Roof of a racing quadcopter: the battery is strapped on top and the aerial sits at the tail. Coordinates are from the frame's centre, nose toward −y.

- Four posts below, with M3 screws from above, at (±10.8, −45.5) and (±8.8, 26.1).
- Two camera cheeks push up tabs of 1.5 x 3.2 mm, 1.8 mm long, at (±14.85, −26.2), long side along y. Beside the tabs, the cheeks' shoulders carry the roof from y = −32 to −22; they stand 0.1 mm higher than the posts, so the screws spring the roof down on them.
- The battery weighs 250 g and is held by a 16 mm strap. A flat landing presses it down with 250 N near the centre, and nothing may stay bent.
- An SMA bulkhead connector, 6.35 mm thread, on the centreline behind the rear posts.
- The camera between the cheeks tilts upward, so its lens needs room at the nose.
- Propellers of 127 mm turn about (±74.2, ±74.2); stay out of their circles.
- Wet, gritty use; low weight. Make 2,000 a year.

The landing load sets the material: I use 2 mm 7075-T6 sheet, where 250 N across the middle, carried by the cheeks' shoulders as well as the posts, gives an estimated 270 MPa against a yield of about 500, still to be tested. Weight comes out through two underside pockets with 0.6 mm floors, five pairs of slanted slots and four plain ones. The top stays flat for the battery, apart from the heads of the post screws.

Strap slots 20.2 x 2.8 mm have 17.4 mm of straight length for the 16 mm strap. The tail has a 6.5 mm hole for the connector and small holes beside it for ties. The metal round the post screws and cheek tabs stays at full thickness.

At the nose, two ears reach forward to the front posts and pass the propeller circles by 2.1 mm, with a notch between them for the lens. The notch is shallow, so a large camera tilts less than a small one. The pockets are milled first; then the sheet is turned over for holes, slots and, last, the outline.

CAD program (CadQuery, mm):

```python
"""Top plate. The roof, which carries the battery and, in its tail, the aerials."""

import cadquery as cq

FRONT_POST = (10.8, -45.5)
REAR_POST = (8.8, 26.1)
PLATE_THICK = 2
CHEEK_THICK = 1.5
SCREW_HOLE = 3.2  # ISO 273 fine
LEAD_IN = 0.3  # on each hole where its screw comes in
RIB = 1  # stays at full thickness along edges and slots
POCKET_RADIUS = 1.6
PLATE_FLOOR = 0.6
CAMERA_BAY = 28.2  # the tabs' play lets the pivot screws draw the cheeks onto a standard 28 mm camera
CHEEK_X = (CAMERA_BAY + CHEEK_THICK) / 2
TAB_Y = -26.2
TAB_PLAY = 0.1  # across each tab; the sheet is picked to within 0.05 of its size
TAB_SLOT_WIDE = CHEEK_THICK + TAB_PLAY
TAB_SLOT_LONG = 4.4
TOP_CORNERS = [(0, -33.6, 3), (6.6, -38.3, 4), (6.9, -49.5, 3.7), (14.6, -49.5, 3.7), (15.6, -31.3, 5), (16.8, -29, 4),
               (17.2, -15.3, 6), (19.8, -9.8, 6), (19.3, 16.5, 6), (10, 30, 12), (7.8, 42, 2), (3.2, 45.2, 1), (2.2, 39.7, 2)]
VENT_WIDE = 2
CHEVRON_FIRST = (5.5, -8.4)
CHEVRON_COUNT = 5
CHEVRON_PITCH = 5.6
CHEVRON_LONG = 10.2
CHEVRON_ANGLE = -39
VENTS = [(1.7, 17.5), (5.1, 13)]
VENT_Y = 10.5
STRAP_SLOT = (15.8, 1.8)
STRAP_SLOT_LONG = 20.2  # for a standard 16 mm battery strap
STRAP_SLOT_WIDE = 2.8
STRAP_SLOT_ANGLE = 91
AERIAL_Y = 32.7
AERIAL_HOLE = 6.5  # for a standard SMA bulkhead
TIE_HOLES = [(15.4, 15.8, 2.8), (6, 32.8, 2.8), (5.6, 39.2, 2.3)]  # x, y, diameter
TOP_POCKET = [(10.7, -21.5), (16, -21.5), (16, -10.5), (13.5, -8.5), (13.1, 22), (7.1, 22), (7.1, 0.7), (RIB, 0.7), (RIB, -3.8),
              (4, -3.8), (10.7, -9)]
POSTS = [(side * x, y) for x, y in (FRONT_POST, REAR_POST) for side in (1, -1)]
CHEVRONS = [(CHEVRON_FIRST[0], CHEVRON_FIRST[1] - k * CHEVRON_PITCH) for k in range(CHEVRON_COUNT)]


def both_sides(half):
    """A whole outline from the corners of its left half."""
    return half + [(-x, y, r) for x, y, r in reversed(half) if x]


def rounded(corners, thick):
    """The plate inside the corners, each rounded to its radius."""
    body = cq.Workplane("XY").polyline([c[:2] for c in corners]).close().extrude(thick)
    for x, y, r in corners:
        body = body.edges(cq.selectors.NearestToPointSelector((x, y, thick / 2))).fillet(r)
    return body


def pocket(points, deep):
    """The cutter for the points, with the corners that it leaves."""
    return cq.Workplane("XY").polyline(points).close().extrude(deep).edges("|Z").fillet(POCKET_RADIUS)


top_pocket = pocket(TOP_POCKET, PLATE_THICK - PLATE_FLOOR)

openings = (
    cq.Workplane("XY")
    .pushPoints(CHEVRONS)
    .slot2D(CHEVRON_LONG, VENT_WIDE, CHEVRON_ANGLE)
)
for x, length in VENTS:
    openings = openings.pushPoints([(x, VENT_Y)]).slot2D(length, VENT_WIDE, 90)
openings = (
    openings
    .pushPoints([STRAP_SLOT])
    .slot2D(STRAP_SLOT_LONG, STRAP_SLOT_WIDE, STRAP_SLOT_ANGLE)
    .pushPoints([(CHEEK_X, TAB_Y)])
    .slot2D(TAB_SLOT_LONG, TAB_SLOT_WIDE, 90)
)
for x, y, d in TIE_HOLES:
    openings = openings.pushPoints([(x, y)]).circle(d / 2)
openings = openings.extrude(PLATE_THICK)

plate = (
    rounded(both_sides(TOP_CORNERS), PLATE_THICK)
    .cut(top_pocket)
    .cut(top_pocket.mirror("YZ"))
    .copyWorkplane(cq.Workplane("XY", origin=(0, 0, PLATE_THICK)))
    .pushPoints(POSTS)
    .cskHole(SCREW_HOLE, SCREW_HOLE + 2 * LEAD_IN, 90)
    .pushPoints([(0, AERIAL_Y)])
    .hole(AERIAL_HOLE)
    .cut(openings)
    .cut(openings.mirror("YZ"))
)

result = plate
```
